Each bushing of our outdoor 145 kV breaker has a small aluminium terminal box for its current transformers. Please design the lid that closes it.

The box's flat front is 200 mm wide and 308 mm high. Measured from its middle, it has an opening of 130 x 250 mm and four captive M5 nuts at ±78 mm across and ±138 mm up. The screws have button heads of 9.5 mm. A rubber gasket with the same opening lies between box and lid. It is 2 mm thick, is pressed to 1.7 mm, and will be cut to the lid's outline.

Nothing loads the lid but the gasket. Fitters take it off by hand to reach the terminals. It stands in rain and heavy pollution at -30 to +40 °C, in plain view. Each breaker has six, so we need 1,800 a year.

The lid has to press a gasket all round an opening, survive the weather and come off easily. A flat plate does that only if its screws stand close enough and its gasket is soft, so this one has holes for eight screws, and needs four more nuts in the box and a gasket of foam (see below). It is laser-cut from 2 mm 5052-H32 sheet and needs no bend. This alloy stands the weather bare, and aluminium on an aluminium box makes no corroding pair. The sheet is polished because it is in view.

At 180 x 300 mm the lid laps the opening by 25 mm on every side. It still lies wholly on the flat front, with 10 mm to spare at the sides and 4 mm at top and bottom.

Four holes are at the corners and four midway between them. All eight stand 12 mm in from the lid's edges and 13 mm outside the opening, so each screw passes through the gasket with foam all round it. They are 5.5 mm wide, which gives the M5 screws 0.5 mm of play to find their nuts. The corners are rounded to 10 mm, since hands hold them.

With only the box's four nuts and the solid rubber, the lid doesn't press the gasket all round, and rain can get in. To press solid rubber 25 mm wide by 0.3 mm takes about 15 N on each millimetre of edge (4 MPa x 0.15 x 25 mm), but between screws 276 mm apart the sheet bows by 0.3 mm under only 0.02 N/mm. So the lid has four more holes, at ±78 mm across on the middle line and at ±138 mm up on the middle line, and I ask the box's designer for four more captive M5 nuts behind them. Of the gasket's designer I ask soft closed-cell EPDM foam in place of the solid rubber, 3 mm thick, pressed to 2 mm at the screws and stuck to the lid. Round each screw goes an aluminium ring 10 mm wide and 2 mm thick with a 5.5 mm bore. Its hole in the foam is 9 mm wide, so the foam grips it and no ring drops among the terminals when the lid comes off. The ring stops the lid at 2 mm, since a tightened M5 screw pulls with over 1 kN and the foam pushes back with only some 80 N. At about 0.03 MPa the foam asks 0.75 N/mm; the sheet then bows by some 0.35 mm between screws 138 mm apart, and about 0.6 mm of squeeze is left there.

The part in build123d (millimetres):

```python
"""CT box lid."""

from build123d import *

Y = Vector(0, 1, 0)
STANDING = (Align.CENTER, Align.CENTER, Align.MIN)
CLEARANCE = {4: 4.5, 5: 5.5, 6: 6.6, 8: 9, 10: 11, 12: 13.5, 16: 18, 20: 22}
CT_LID = (180, 300, 2)
CT_LID_SCREWS = (78, 138)


def outline(points, plane=Plane.XY):
    """A closed outline; a third number rounds that corner, or, if negative, chamfers it."""
    with BuildSketch(plane) as sketch:
        Polygon(*[point[:2] for point in points], align=None)
        for u, v, size in [point for point in points if len(point) == 3]:
            (fillet if size > 0 else chamfer)(sketch.vertices().sort_by_distance((u, v, 0))[0], abs(size))
    return sketch.sketch


def front_plane(y):
    """Sketches on it are drawn in (x, z), and grow toward -y."""
    return Plane.XZ.offset(-y)


def rectangle(width, height, radius=0, at=(0, 0)):
    corners = [(at[0] + u * width / 2, at[1] + v * height / 2) for u, v in ((-1, -1), (1, -1), (1, 1), (-1, 1))]
    return [(*corner, radius) for corner in corners] if radius else corners


def boss(diameter, places, way, length, mode=Mode.ADD):
    with Locations(*[Plane(place, z_dir=way).location for place in places]):
        Cylinder(diameter / 2, length, align=STANDING, mode=mode)


def drill(diameter, places, way, depth):
    boss(diameter, places, way, depth, Mode.SUBTRACT)


def on_y(points, y):
    return [(x, y, z) for x, z in points]


def four(u, v):
    return rectangle(2 * u, 2 * v)


def ct_lid_outline(inset, y):
    return outline(rectangle(CT_LID[0] - 2 * inset, CT_LID[1] - 2 * inset, 10), front_plane(y))


thickness = CT_LID[2]
across, up = CT_LID_SCREWS
midway = [(-across, 0), (across, 0), (0, -up), (0, up)]  # without these screws the sheet would bow off its gasket
with BuildPart() as lid:
    extrude(ct_lid_outline(0, thickness), thickness)
    drill(CLEARANCE[5], on_y(four(across, up) + midway, 0), Y, thickness)

result = lid.part
```
